A robot arm has to see the edge of a wafer on its drawn-in hand. Design the holder for the two heads of a through-beam sensor, visible and in clean air.

Measure from the shoulder axis and the arm link's underside. The link has an upright flat at x = −68.5 with M4 threads at y = ±10, heights 11 and 24. The beam stands upright at x = −128, y = 20.5. The wafer lies level at height 199 and comes in from +y; keep 40 mm free above and below it.

Each head is 14 wide and screws on by its back, 9 mm from the beam, with two M2 screws 8 mm apart. Their screw lines are at heights 137.5 and 256.5. A snap-in connector of 13 × 17 mm and clips for the thin leads also need a place.

The heads weigh 3 g each. The link swings at 207°/s. One per robot, 300 robots yearly.

The loads are tiny, but the heads sit far out and high up, on either side of a wafer. One sheet can reach both, so they keep their alignment without adjustment. I use 2 mm 304, laser-cut, bent twice and polished, which needs no coating that could shed.

The foot lies on the link's flat with four M4 screws. The first bend turns the sheet outward into a back panel at y = −83, behind the wafer's way in. The second turns it forward again into two jaws at x = −139.

The jaws are 15.5 mm high with 96 mm between them. That leaves 50 mm under the wafer and 46 mm above it. The throat ends at y = −52, well behind the beam.

The panel has the connector's window, and threads for the clips are cut in panel and jaws. The throat's corners and the steps of the outline have 8 mm radii.

The part in OpenSCAD (millimetres):

```openscad
/* Sensor bracket. A foot on the link's flat, a back panel, and two jaws between which the wafer's edge passes.
   x and y are from the shoulder axis; z = 0 is the foot's lower edge, 3.5 above the link's underside.
   Heights of 757.5 and more in the constants count from a level 754 below the link's underside. */

$fn = 96;

CLEAR_2 = 2.4;
CLEAR_4 = 4.5;
GAP = 0.3;

FLAT_X = 68.5;
CLIP_REACH = 9;
BRACKET_T = 2;
BRACKET_Z = 757.5;
BRACKET_H = 257;
BRACKET_R = 8;
BRACKET_BACK = -83;
BRACKET_OUT = -139;
BRACKET_NARROW = -110;
BRACKET_MID_H = 147.5;
BRACKET_FRONT = 15.5;
BRACKET_STEP = -35;
BRACKET_LOW_H = 77.5;
JAW_TIP = 28;
JAW_THROAT = -52;
JAW_H = 15.5;
JAW_Z = 130;
BRACKET_SCREWS = [for (y = [-10, 10], z = [765, 778]) [y, z]];
SENSOR_Y = 20.5;
SENSOR_PITCH = 8;
SENSOR_Z = [891.5, 1010.5];
JAW_CLIPS = [[-31, 895], [-31, 1007]];
PANEL_CLIPS = [[-108, 885], [-108, 985]];
LEAD_CLIP = [-114, 794];
LEAD_TILT = -50;
BRACKET_PLUG = [-117, 827];
PLUG_W = 13;
PLUG_H = 17;

function polar(r, angle, centre = [0, 0]) = centre + r * [cos(angle), sin(angle)];

BEND_END = BRACKET_BACK + 2 * BRACKET_T;
BRACKET_FOOT = [[BRACKET_FRONT, 0], [BRACKET_FRONT, BRACKET_LOW_H, BRACKET_R],
                [BRACKET_STEP, BRACKET_LOW_H, BRACKET_R], [BRACKET_STEP, BRACKET_MID_H, BRACKET_R]];
BRACKET_NECK = [[BRACKET_NARROW, BRACKET_MID_H, BRACKET_R], [BRACKET_NARROW, BRACKET_H, BRACKET_R]];
BRACKET_JAWS = [[JAW_TIP, BRACKET_H], [JAW_TIP, BRACKET_H - JAW_H],
                [JAW_THROAT, BRACKET_H - JAW_H, BRACKET_R], [JAW_THROAT, JAW_Z + JAW_H, BRACKET_R],
                [JAW_TIP, JAW_Z + JAW_H], [JAW_TIP, JAW_Z]];
BRACKET_RELIEF = 2.5;
BRACKET_EDGE = BRACKET_OUT - 0.5;
SENSOR_SCREWS = [for (z = SENSOR_Z, k = [-1, 1]) [SENSOR_Y + k * SENSOR_PITCH / 2, z]];
PANEL_CLIP_SCREWS = concat([for (c = PANEL_CLIPS) [c[0] - 7, c[1]]],
                           [polar(CLIP_REACH, LEAD_TILT - 90, LEAD_CLIP)]);

t = BRACKET_T;
inner = -FLAT_X - 2 * BRACKET_T;
outer = BRACKET_OUT + 2 * BRACKET_T;

function unit(v) = v / norm(v);

// Points of the arc that rounds the square corner p between its neighbours a and b.
function arc(a, p, b, r) =
    let (u = unit(a - p), w = unit(b - p), centre = p + r * (u + w), n = $fn / 4)
    [for (i = [0 : n]) centre - r * (w * cos(90 * i / n) + u * sin(90 * i / n))];

function flat(c) = [c[0], c[1]];

// An outline through square corners [u, v] or [u, v, radius].
module shape(corners) {
    n = len(corners);
    polygon([for (i = [0 : n - 1])
        let (c = corners[i])
        each len(c) > 2
            ? arc(flat(corners[(i + n - 1) % n]), flat(c), flat(corners[(i + 1) % n]), c[2])
            : [c]]);
}

module bore(places, d) {
    for (p = places)
        translate([p[0], p[1] - BRACKET_Z]) circle(d = d);
}

// Sheet that stands across x, drawn in y and z.
module side_sheet(x) {
    translate([x, 0, 0]) rotate([90, 0, 90]) linear_extrude(t) children();
}

// Sheet that stands across y, drawn in x and z.
module back_sheet(y) {
    translate([0, y + t, 0]) rotate([90, 0, 0]) linear_extrude(t) children();
}

// A bend about the z axis with an inside radius of one thickness; its ends run 1 into the sheets.
module bend(h) {
    linear_extrude(h)
        shape([[-1, -2 * t], [2 * t, -2 * t, 2 * t], [2 * t, 1],
               [t, 1], [t, -t, t], [-1, -t]]);
}

module foot() {
    side_sheet(-FLAT_X - t) difference() {
        shape(concat([[BEND_END, 0]], BRACKET_FOOT, [[BEND_END, BRACKET_MID_H]]));
        bore(BRACKET_SCREWS, CLEAR_4);
    }
}

module back_panel() {
    back_sheet(BRACKET_BACK) difference() {
        shape(concat([[inner, 0], [inner, BRACKET_MID_H]], BRACKET_NECK,
                     [[outer, BRACKET_H], [outer, JAW_Z - BRACKET_RELIEF],
                      [BRACKET_EDGE, JAW_Z - BRACKET_RELIEF], [BRACKET_EDGE, 0, 10]]));
        bore(PANEL_CLIP_SCREWS, 3);
        translate([BRACKET_PLUG[0], BRACKET_PLUG[1] - BRACKET_Z])
            square([PLUG_W + 2 * GAP, PLUG_H + 2 * GAP], center = true);
    }
}

module jaws() {
    side_sheet(BRACKET_OUT) difference() {
        shape(concat([[BEND_END, BRACKET_H]], BRACKET_JAWS, [[BEND_END, JAW_Z]]));
        bore(SENSOR_SCREWS, CLEAR_2);
        bore(JAW_CLIPS, 3);
    }
}

union() {
    foot();
    translate([inner, BEND_END, 0]) bend(BRACKET_MID_H);
    back_panel();
    translate([outer, BEND_END, JAW_Z]) mirror([1, 0, 0]) bend(BRACKET_H - JAW_Z);
    jaws();
}
```
